This part holds the camera of a small racing quadcopter and hits the ground first. Datum: middle of the rotors, top of the frame plate; nose to -y, sizes in mm.
- Camera: 14 wide, with M2 side holes on an axis across the craft at y = -31, z = 0. Its lens is 11.6 across and reaches 11 ahead of that axis.
- The pilot sets it anywhere from 35 to 50 degrees up, and it must stay there.
- Two standoffs, 3.5 in diameter and 16 high, stand at (±7.5, -17.7), inside a cover whose walls are 10 from the middle.
- The frame plate and the cover begin at y = -20.8.
- Below, an 18 wide battery reaches forward to y = -28, top at z = -5.7, behind a guard 2 thick.
- 2,000 a year.

A part that takes every crash should give and recover, so it is moulded in TPU. The softness also does the clamping. The inside is 14.8 mm wide, raised pads close the gap to the 14 mm camera, and two M2 screws pull the cheeks against it. Friction then keeps the angle.

The face slopes at 45 degrees. Its window, 13 x 16.2 mm, lets the lens swing from 28 to 56 degrees before it touches an end. A 4 mm rim runs along both sides of the window and falls away toward its ends, to leave the lens that swing. The lens stands 2.9 mm out of the face at 45 degrees and 3.6 mm at 35, so with a 2 mm rim whatever meets the face squarely would strike the lens first. The 4 mm rim meets flat ground first and keeps it off the lens, until a hard crash squeezes the soft rim by the 0.4 mm that it has to spare at 35 degrees, or the 1.1 mm at 45. It doesn't keep off a thin post or branch that lies along the window: one 30 mm thick dips 1.5 mm between the rim's sides and still strikes the lens.

Two closed sleeves with 3.4 mm bores grip the 3.5 mm standoffs, with solid shoulders above the camera to carry them. The inside is open to the back and below, for the mould's core to leave backward; slides form the sleeves and the cheek holes. The sleeves start only at the shoulders' underside, z = 9.8, which leaves 6.2 mm of grip: any lower, they would stand 2.8 mm in the core's way on each side. Behind y = -30 the cheeks are cut wider for the battery, and the step stops its guard.

The part in build123d (millimetres):

```python
"""Nose."""

import math
from build123d import *

UP = (Align.CENTER, Align.CENTER, Align.MIN)
M2_CLEAR = 2.2
PLATE_T = 2
STANDOFF_X = 7.5
STANDOFF_FRONT = -17.7
STANDOFF_D, STANDOFF_H = 3.5, 16
NOSE_TIP, NOSE_SLOPE = (-45.2, -2.7), 45
NOSE_TOP, NOSE_BOTTOM, NOSE_BACK, CHIN_Y = 20.8, -17.6, -21, -33
NOSE_HALF, NOSE_TIP_HALF, NOSE_WIDEST_Y = 10.7, 9.4, -30
NOSE_SHOULDER, NOSE_BROW, NOSE_TOP_HALF, NOSE_WALL = 12, (8, 18.3), 3.8, 1.6
ROOM_HALF, CHEEK_PAD_D = 7.4, 7
LENS_WINDOW, LENS_WINDOW_S, LENS_WINDOW_R = (13, 16.2), 11.4, 4
RIM_W, RIM_H, RIM_FLARE, RIM_STEP = 1.1, 4, 18, 0.5  # the lens stands up to 3.6 out of the face
RIM_SIDE = [(2, 0), (6.8, RIM_H), (15.7, RIM_H), (19.9, 0)]  # s and h: the rim runs out above and below the lens, low at the window's ends to let it swing
CHEEK_SEAT = (4.6, 0.6)  # diameter and depth, for the camera's screws
SLEEVE_D, SLEEVE_OUT, SLEEVE_FROM, SHOULDER_Z = 5.8, 9.9, 9.8, 9.8  # closed rings round the standoffs; below the shoulders they would catch the core
GRIP = 0.1  # by which the sleeves' bores are smaller than the standoffs; the battery has twice this as play on each side
CAMERA_W = 14
PIVOT_Y = -31
PIVOT_Z = 0
CAMERA_SCREW_X = NOSE_HALF - CHEEK_SEAT[1]
PACK_W = 18
ROOM_Y = -28
CAGE_ROOF = 3.7
TOE_T = 2
PACK_TOP = -PLATE_T - CAGE_ROOF


def rounded(corners, plane=Plane.XY):
    """A polygon on a plane from (x, y, corner radius)."""
    with BuildSketch() as sketch:
        with BuildLine():
            Polyline(*[c[:2] for c in corners], close=True)
        make_face()
        for x, y, radius in corners:
            if radius > 0.1:
                fillet(sketch.vertices().sort_by_distance((x, y, 0))[0], radius)
    return plane * sketch.sketch


def both_sides(half):
    """The corners of a symmetric outline from those of its +x side."""
    return half + [(-x, *rest) for x, *rest in reversed(half) if x]


def across(y):
    """The plane across the craft at y, with x to the left and z up."""
    return Plane((0, y, 0), x_dir=(1, 0, 0), z_dir=(0, -1, 0))


def sleeves(y, bottom):
    """Two sleeves for a pair of standoffs, flattened toward the cover's walls."""
    with BuildPart() as pair:
        with Locations((STANDOFF_X, y, bottom), (-STANDOFF_X, y, bottom)):
            Cylinder(SLEEVE_D / 2, STANDOFF_H - bottom, align=UP)
        Box(2 * SLEEVE_OUT, 200, 100, mode=Mode.INTERSECT)
    return pair.part


def sleeve_bores(y):
    with BuildPart() as bores:
        with Locations((STANDOFF_X, y), (-STANDOFF_X, y)):
            Cylinder((STANDOFF_D - GRIP) / 2, STANDOFF_H, align=UP)
    return bores.part


def nose_face():
    """The sloping face: s runs up the slope from the tip, as the plane's y, and h out of the face, as its z."""
    slope = math.radians(NOSE_SLOPE)
    return Plane((0, *NOSE_TIP), x_dir=(1, 0, 0), z_dir=(0, -math.sin(slope), math.cos(slope)))


def nose_room():
    """Room for the camera and the pack's front end, open to the back and below; solid shoulders above the camera carry the sleeves, with square inner corners that keep these out of the core's way."""
    (tip_y, tip_z), slope, neck, pack = NOSE_TIP, math.radians(NOSE_SLOPE), STANDOFF_X - SLEEVE_D / 2, PACK_W / 2 + 2 * GRIP
    inward = NOSE_WALL / math.sin(slope)
    with BuildPart() as room:
        extrude(rounded([(tip_y + inward, tip_z, 0), (CHIN_Y + inward, NOSE_BOTTOM, 0), (NOSE_BACK, NOSE_BOTTOM, 0), (NOSE_BACK, tip_z + (NOSE_BACK - tip_y - inward) * math.tan(slope), 0)], Plane.YZ), ROOM_HALF, both=True)
        extrude(rounded(both_sides([(ROOM_HALF, NOSE_BOTTOM, 0), (ROOM_HALF, SHOULDER_Z, 0.8), (neck, SHOULDER_Z, 0), (neck, STANDOFF_H + 1, 0), (NOSE_TOP_HALF - NOSE_WALL, NOSE_TOP, 0)]), across(0)), 50, both=True, mode=Mode.INTERSECT)
        # the battery's guard stops against this step in the cheeks
        extrude(rounded(both_sides([(pack, NOSE_BOTTOM, 0), (pack, PACK_TOP, 0), (ROOM_HALF, PACK_TOP + pack - ROOM_HALF, 0)]), across(ROOM_Y - TOE_T)), NOSE_BACK - ROOM_Y + TOE_T, dir=(0, 1, 0))
    return room.part


def lens_window():
    with BuildPart() as window:
        with BuildSketch(nose_face().offset(RIM_H)):
            with Locations((0, LENS_WINDOW_S)):
                RectangleRounded(*LENS_WINDOW, LENS_WINDOW_R)
        extrude(amount=-RIM_H - NOSE_WALL - 1)
    return window.part


def cheek(side):
    """The plane in which a cheek meets the camera."""
    return Plane((side * CAMERA_W / 2, PIVOT_Y, PIVOT_Z), z_dir=(side, 0, 0))


def cheek_hole(side, length=NOSE_HALF):
    with BuildPart() as hole:
        with Locations(cheek(side)):
            Cylinder(M2_CLEAR / 2, length, align=UP)
        with Locations(cheek(side).offset(CAMERA_SCREW_X - CAMERA_W / 2)):
            Cylinder(CHEEK_SEAT[0] / 2, length, align=UP)
    return hole.part


def lens_rim():
    """A flared rim on a low step."""
    face, flare = nose_face(), RIM_H * math.tan(math.radians(RIM_FLARE))

    def section(height, grown):
        return face.offset(height) * Pos(0, LENS_WINDOW_S) * RectangleRounded(*[size + 2 * (RIM_W + grown) for size in LENS_WINDOW], LENS_WINDOW_R + grown)

    foot, top, step = section(0, flare), section(RIM_H, 0), section(0, flare + RIM_STEP)
    with BuildPart() as rim:
        loft([foot, top], ruled=True)
        extrude(step, RIM_STEP)
        extrude(rounded([(*corner, 0) for corner in RIM_SIDE], Plane(face.origin, x_dir=face.y_dir, z_dir=(1, 0, 0))), NOSE_HALF, both=True, mode=Mode.INTERSECT)
    return rim.part


tip_y, tip_z = NOSE_TIP
brow_y = tip_y + (NOSE_TOP - tip_z) / math.tan(math.radians(NOSE_SLOPE))
rim = lens_rim()
with BuildPart() as nose:
    extrude(rounded([(tip_y, tip_z, 0), (CHIN_Y, NOSE_BOTTOM, 0), (NOSE_BACK, NOSE_BOTTOM, 0), (NOSE_BACK, NOSE_TOP, 0), (brow_y, NOSE_TOP, 0)], Plane.YZ), NOSE_HALF, both=True)
    extrude(rounded(both_sides([(NOSE_TIP_HALF, tip_y, 0), (NOSE_HALF, NOSE_WIDEST_Y, 0), (NOSE_HALF, NOSE_BACK, 0)])), 30, both=True, mode=Mode.INTERSECT)
    extrude(rounded(both_sides([(NOSE_HALF, NOSE_BOTTOM, 0), (NOSE_HALF, NOSE_SHOULDER, 0), (*NOSE_BROW, 0), (NOSE_TOP_HALF, NOSE_TOP, 0)]), across(0)), 50, both=True, mode=Mode.INTERSECT)
    add(rim)
    add([nose_room(), lens_window()], mode=Mode.SUBTRACT)
    # pads that squeeze the camera, and seats for its screws
    for side in (1, -1):
        with Locations(cheek(side)):
            Cone(CHEEK_PAD_D / 2, CHEEK_PAD_D / 2 + 1, 1, align=UP)
    add([cheek_hole(1), cheek_hole(-1)], mode=Mode.SUBTRACT)
    # webs that stand on the plate, and broad roots for the sleeves
    web = [(NOSE_BACK, 0, 0), (STANDOFF_FRONT - 2, 0, 0), (STANDOFF_FRONT - 2, SLEEVE_FROM, 0), (STANDOFF_FRONT, SLEEVE_FROM, 0), (STANDOFF_FRONT, STANDOFF_H - 2, 0), (NOSE_BACK, STANDOFF_H - 2, 0)]
    root = [(NOSE_BACK, SHOULDER_Z + 1, 0), (STANDOFF_FRONT, SHOULDER_Z + 1, 0), (STANDOFF_FRONT, STANDOFF_H, 0), (NOSE_BACK, STANDOFF_H, 0)]
    for side in (1, -1):
        extrude(rounded(web, Plane.YZ.offset(side * ROOM_HALF)), SLEEVE_OUT - ROOM_HALF, dir=(side, 0, 0))
        extrude(rounded(root, Plane.YZ.offset(side * (STANDOFF_X + 1))), SLEEVE_D / 2 + 0.5, dir=(-side, 0, 0))
    add(sleeves(STANDOFF_FRONT, SLEEVE_FROM))
    add(sleeve_bores(STANDOFF_FRONT), mode=Mode.SUBTRACT)

result = nose.part
```
